- Job: the floor of a small outdoor robot. It ties four motor brackets together and carries the battery's carrier, about 1.1 kg, from below.
- Datum: centre of the floor's underside; x forward, y left, in mm.
- Side walls: inner faces at y ±115. End covers begin at x ±175.
- Motor brackets: centred at x ±133 and 72 wide. Each has a tongue 32 wide and 4 thick, outer face at y ±115, reaching down to z 0. Their feet have M4 threads at x ±105 and ±161, y ±82 and ±97.
- Motors: undersides at z 4.
- Electronics shelf: four leg tabs, 12 x 1.5, at x ±95.25, y ±52.
- Battery: comes up through the floor. Its carrier has upstands with outer faces at y ±75, and the lead reaches x -63. The carrier takes M4 screws at x ±79, y ±60.
- Each motor reacts 3.7 N m about y.
- Scrapes over stones; dry weather. 500 a year.

The floor needs one big opening and many located holes in a thin, light sheet, so it is laser-cut from 2 mm 5052, bent and powder coated. Two millimetres also fits under the motors, with 2 mm to spare.

The opening is 134 x 153 mm. It clears the battery's lead at the rear and leaves 1.5 mm outside each upstand. That leaves strips only 38 mm wide at the sides, so their edges are turned up 15 mm as stiffening walls. The walls are 186 mm long and stop 4 mm short of the motor brackets.

Each bracket tongue stands in a notch with 0.2 mm of play at either end, which places the motor before its screws go in. A motor's 3.7 N m reaches the floor as a couple of at most 3,700/56 = 66 N between its two feet. The shelf's tabs get slots of 2 x 12.4 mm. Four 5.4 mm holes take clinch nuts for the battery carrier, because 2 mm of aluminium is too thin for an M4 thread that is used at every swap.

The part in CadQuery (millimetres):

```python
"""Floor tray."""

import cadquery as cq

WHEELBASE = 266
WHEELS = {"front left": (1, 1, 40), "front right": (1, -1, 40), "rear left": (-1, 1, 35), "rear right": (-1, -1, 35)}
M4_CLEAR = 4.5
CLINCH_HOLE = 5.4
TAB_PLAY = 0.2  # a side, in the floor's slots and notches
BODY_W = 236
NOSE_X = 196
CHIN = 21
SIDE_T = 3
INNER_Y = BODY_W / 2 - SIDE_T
SHEET_T = 1.5
RELIEF = 2
SEAM = 0.5
TAB_ROOT = 1
SHELF_L = 192
LEG_Y = 52
LEG_TAB_W = 12
FLOOR_T, FLOOR_R = 2, 2
FLOOR_L, FLOOR_WALL_L, FLOOR_WALL_H = 2 * (NOSE_X - CHIN - SEAM), 186, 15
FLOOR_Y = INNER_Y - SEAM
HATCH_WINDOW = (134, 153)
HATCH_SCREW = (79, 60)
HATCH_R = 5
BRACKET_T = 4
BRACKET_W = 72
FOOT_W = 16
FOOT_SCREWS = (18, 33)
TONGUE_W = 32
FOOT_X = (BRACKET_W - FOOT_W) / 2


def four(x, y):
    """A point and its mirror images in both axes."""
    return [(sx * x, sy * y) for sx in (1, -1) for sy in (1, -1)]


def flange_section(y, t, r, height, root=0.0):
    """A square bend with its leg. The outer mould line is at y, the sheet comes from the middle and the leg rises along Z."""
    return (
        cq.Workplane("YZ")
        .moveTo(y - r - t - root, 0)
        .lineTo(y - r - t, 0)
        .tangentArcPoint((y, r + t), relative=False)
        .lineTo(y, height)
        .lineTo(y - t, height)
        .lineTo(y - t, r + t)
        .tangentArcPoint((y - r - t, t), relative=False)
        .lineTo(y - r - t - root, t)
        .close()
    )


FLOOR_SCREWS = [(x + foot, side * (INNER_Y - back)) for end, side, _ in WHEELS.values()
                for x in [end * WHEELBASE / 2] for foot in (FOOT_X, -FOOT_X) for back in FOOT_SCREWS]
LEGS = four((SHELF_L - SHEET_T) / 2, LEG_Y)


def floor_web():
    """The floor's flat, up to its bends."""
    window = (
        cq.Workplane("XY")
        .box(*HATCH_WINDOW, FLOOR_T, centered=(True, True, False))
        .edges("|Z").fillet(HATCH_R)
    )
    return (
        cq.Workplane("XY")
        .box(FLOOR_L, 2 * FLOOR_Y, FLOOR_T, centered=(True, True, False))
        .edges("|Z").fillet(1)
        .faces(">Z").workplane(origin=(0, 0, FLOOR_T))
        .pushPoints([(0, FLOOR_Y), (0, -FLOOR_Y)])
        .rect(FLOOR_WALL_L + 2 * RELIEF, 2 * (FLOOR_T + FLOOR_R + TAB_ROOT))
        .cutBlind(-FLOOR_T)
        .pushPoints(four(WHEELBASE / 2, INNER_Y))
        .rect(TONGUE_W + 2 * TAB_PLAY, 2 * BRACKET_T + TAB_PLAY)
        .cutBlind(-FLOOR_T)
        .pushPoints(LEGS)
        .rect(FLOOR_T, LEG_TAB_W + 2 * TAB_PLAY)
        .cutBlind(-FLOOR_T)
        .pushPoints(FLOOR_SCREWS)
        .circle(M4_CLEAR / 2)
        .cutBlind(-FLOOR_T)
        .pushPoints(four(*HATCH_SCREW))
        .circle(CLINCH_HOLE / 2)
        .cutBlind(-FLOOR_T)
        .cut(window)
    )


# the flange reaches a little way into the flat
flange = flange_section(FLOOR_Y, FLOOR_T, FLOOR_R, FLOOR_WALL_H, RELIEF).extrude(FLOOR_WALL_L / 2, both=True)

result = floor_web().union(flange).union(flange.mirror("XZ"))
```
